- Closes the side of an electrical box on a column; opened only for service.
- Datum: the box's outside lower corner on the lock side. The box is 700 mm wide and 678 high outside, of 2 mm sheet. Its lid projects 10 mm over the door, with the lid's underside at 676 mm.
- Two weld-on lift-off hinges, 10 mm barrels, stand beside the far edge at 139 and 539 mm height. They take 18 kg as a pair, and the door lifts 18 mm to come off.
- A cam lock, 19 mm with 16 mm flats, sits at (50, 340).
- An M5 earth stud is pressed in at (640, 100).
- The shut door must not lift off its hinges.
- Indoor, dusty; 100 a year.

The lid's overhang can do the work of a hinge lock. The door is 674 mm high, so it ends 2 mm under the lid. Shut, it can rise only those 2 mm, while the hinges need 18 mm to part. Opened clear of the lid, it lifts off freely.

As drawn, nothing stands behind the same 2 mm gap: it is open into the box across its whole inside width of 696 mm, and dust gets in there. So the box's designer is asked for a steel strip, 695 × 20 × 2 mm, on edge under the lid between the side walls and flush with their front edges. It is welded on its inner side, so that the door still shuts flat. The door laps the strip by 18 mm.

It is one flat leaf of 2 mm DC01, laser-cut with 4 mm corners. At 702 mm wide it covers both side walls and laps each by 1 mm; the hinge barrels are welded against its edge. It weighs 702 × 674 × 2 × 7.85 × 10⁻⁶ = 7.4 kg, under half of what the hinges take.

The lock hole has two flats, so the barrel cannot turn with the key. A 5 mm hole takes the earth stud. There are no folded edges, so the leaf is less stiff than a tray, and one lock near mid-height holds it. Powder coat follows welding; the earth stud's thread and the sheet under its lug are masked, since coat there would spoil the door's earth bond.

The model, in build123d:

```python
"""Box door. The brief's datum is at x = 425, y = 1320; x runs toward the hinges, y up, and the outer face is at z = 0."""

from build123d import *

SHEET = 2
LOCK_D = 19
LOCK_FLATS = 16
EBOX_Y = (425, 1125)
EBOX_Z = (1320, 1998)
EBOX_LOCK = (475, 1660)
EBOX_DOOR_STUD = (1065, 1420)
WAY = {"x": Vector(1, 0, 0), "y": Vector(0, 1, 0), "z": Vector(0, 0, 1)}
ORIGIN = [(0, 0)]


def across(axis, at):
    """The sketch plane square to an axis: its coordinates are the other two, in the order x, y, z."""
    return Pos(WAY[axis] * at) * Location({"x": Plane.YZ, "y": Plane.XZ, "z": Plane.XY}[axis])


def discs(d, points=ORIGIN):
    with BuildSketch() as s:
        with Locations(*points):
            Circle(d / 2)
    return s.sketch


def rects(w, h, r=0, points=ORIGIN, turn=0):
    with BuildSketch() as s:
        with Locations(*points):
            RectangleRounded(w, h, r, rotation=turn) if r else Rectangle(w, h, rotation=turn)
    return s.sketch


def pad(sketch, axis, a, b, mode=Mode.ADD):
    extrude(sketch.moved(across(axis, min(a, b))), amount=abs(b - a), dir=WAY[axis], mode=mode)


def cut(sketch, axis, a, b):
    pad(sketch, axis, a, b, Mode.SUBTRACT)


def lock_hole(at):
    cut(discs(LOCK_D + 0.2, [at]) & rects(2 * LOCK_D, LOCK_FLATS + 0.2, 0, [at]), "z", -SHEET, 0)


top = EBOX_Z[1] - 2 * SHEET
with BuildPart() as p:
    pad(rects(EBOX_Y[1] - EBOX_Y[0] + 2, top - EBOX_Z[0], 4, [(sum(EBOX_Y) / 2, (EBOX_Z[0] + top) / 2)]), "z", -SHEET, 0)
    lock_hole(EBOX_LOCK)
    cut(discs(5, [EBOX_DOOR_STUD]), "z", -SHEET, 0)

result = p.part
```
